- Sun shield over the air temperature and humidity sensor on top of a rover's mast. Outside air must pass the sensor freely.
- Datum: mast axis, at the top face of the base it stands on; x rearward, y right, z up.
- Base: 25 x 64 mm, corner radius 2 mm, centred at x 4.5, y -25. It has 2.6 mm screw holes at (-4.5, -53.5) and (13.5, 3.5), and 3.4 mm holes, 1.4 mm deep, at (13.5, -53.5) and (-4.5, 3.5).
- Sensor board: 20 x 24 x 1.6 mm, long side along y, centred at x 4.5, y -35. It has screw holes at x ±7.2 from its centre. Its connectors stand 4.25 mm off one face.
- A 2.4 mm lead with a plug comes in from the right-hand end.
- Load: its own weight, and knocks when the rover falls over.
- Full sun, light wind. 40 a year.

Sun on the shield must not become heat at the sensor, so the cover is white PETG and open on both long sides. Each of these sides has two windows, 9 x 7 mm, level with the board, and two slits beside them. The left end has a 7 mm hole. The price is that driven rain can get in.

The board hangs from the roof on two bosses with its connectors downward. Its upper face is at z 6.4: 1.6 mm of board and 4.25 mm of connector leave about 0.5 mm above the base. The cover is 12.6 mm high with 1.8 mm walls, so air also passes above the board.

Each corner has a 6 mm post. Two take the screws from the base, and the other two end in 3 mm pegs that locate the cover. A notch 5 mm wide in the right end lets the lead in from the open rim.

It prints roof down, with posts and bosses growing upward.

The model, in CadQuery:

```python
"""Head cover. Sun shield of the air sensor; its rim lies on z = 0."""

import cadquery as cq

SIDES = (-1, 1)  # left, right
BED_EDGE = 0.4  # chamfer on the edges that lie on the printer's bed
TAPPER_PILOT = 1.8
SENSOR_HOLE_V = 7.2
SENSOR_BOSS_D = 5.6
HEAD_L, HEAD_W, HEAD_H, HEAD_FLOOR, HEAD_WALL = 64, 25, 12.6, 2.4, 1.8
HEAD_U, HEAD_V = 4.5, -25  # its middle from the mast
HEAD_POST, HEAD_POST_D, HEAD_PEG = (9, 28.5), 6, 3
HEAD_SENSOR_V, HEAD_SENSOR_Z, HEAD_PILOT_L = -10, 6.4, 5.4  # the air board hangs from the roof
HEAD_WINDOWS = ((-14, 9, 7), (-1, 9, 7))  # place, length, height
HEAD_SLITS = ((11.2, 8.4, 2.5), (20.8, 8.4, 2.5))  # a post halves the slit's span
HEAD_VENT_D = 7


def bore(body, points, z, d, depth, lead):
    """Holes with a lead-in, upwards into the faces at height z."""
    return (
        body.copyWorkplane(cq.Workplane("YX", origin=(0, 0, z)))
        .pushPoints([(v, u) for u, v in points])
        .cskHole(d, d + 2 * lead, 90, depth)
    )


HEAD_SCREWS = [(HEAD_U + s * HEAD_POST[0], HEAD_V + s * HEAD_POST[1]) for s in SIDES]
HEAD_PEGS = [(HEAD_U - s * HEAD_POST[0], HEAD_V + s * HEAD_POST[1]) for s in SIDES]

room = HEAD_H - HEAD_WALL
part = (
    cq.Workplane("XY", origin=(HEAD_U, HEAD_V, 0))
    .rect(HEAD_W, HEAD_L)
    .extrude(HEAD_H)
    .edges("|Z")
    .fillet(2)
    .faces(">Z")
    .edges()
    .chamfer(BED_EDGE)
)

posts = (
    cq.Workplane("XY")
    .pushPoints(HEAD_SCREWS + HEAD_PEGS)
    .rect(HEAD_POST_D, HEAD_POST_D)
    .extrude(room)
    .edges("|Z")
    .fillet(1)
)
pocket = (
    cq.Workplane("XY", origin=(HEAD_U, HEAD_V, 0))
    .rect(HEAD_W - 2 * HEAD_WALL, HEAD_L - 2 * HEAD_WALL)
    .extrude(room)
    .cut(posts)
)
part = part.cut(pocket)

part = bore(part, HEAD_SCREWS, 0, TAPPER_PILOT, 8.5, 0.3)
pegs = cq.Workplane("XY").pushPoints(HEAD_PEGS).circle(HEAD_PEG / 2).extrude(-(HEAD_FLOOR - 1.4))
part = part.union(pegs)

for v, length, height in HEAD_WINDOWS + HEAD_SLITS:  # air passes from front to back
    window = (
        cq.Workplane("YZ", origin=(HEAD_U, HEAD_V + v, room / 2))
        .rect(length, height)
        .extrude(HEAD_W, both=True)
        .edges("|X")
        .fillet(height / 6)
    )
    part = part.cut(window)

vent = (
    cq.Workplane("XZ", origin=(HEAD_U, HEAD_V - HEAD_L / 2, room / 2))
    .circle(HEAD_VENT_D / 2)
    .extrude(-HEAD_WALL)
)
notch = (  # notch for the lead
    cq.Workplane("XZ", origin=(HEAD_U, HEAD_V + HEAD_L / 2, 0))
    .slot2D(14, 5, 90)
    .extrude(HEAD_WALL)
)
part = part.cut(vent).cut(notch)

bosses = [(HEAD_U + s * SENSOR_HOLE_V, HEAD_V + HEAD_SENSOR_V) for s in SIDES]
part = part.union(
    cq.Workplane("XY", origin=(0, 0, HEAD_SENSOR_Z))
    .pushPoints(bosses)
    .circle(SENSOR_BOSS_D / 2)
    .extrude(room - HEAD_SENSOR_Z)
)
part = bore(part, bosses, HEAD_SENSOR_Z, TAPPER_PILOT, HEAD_PILOT_L, 0.3)

result = part
```
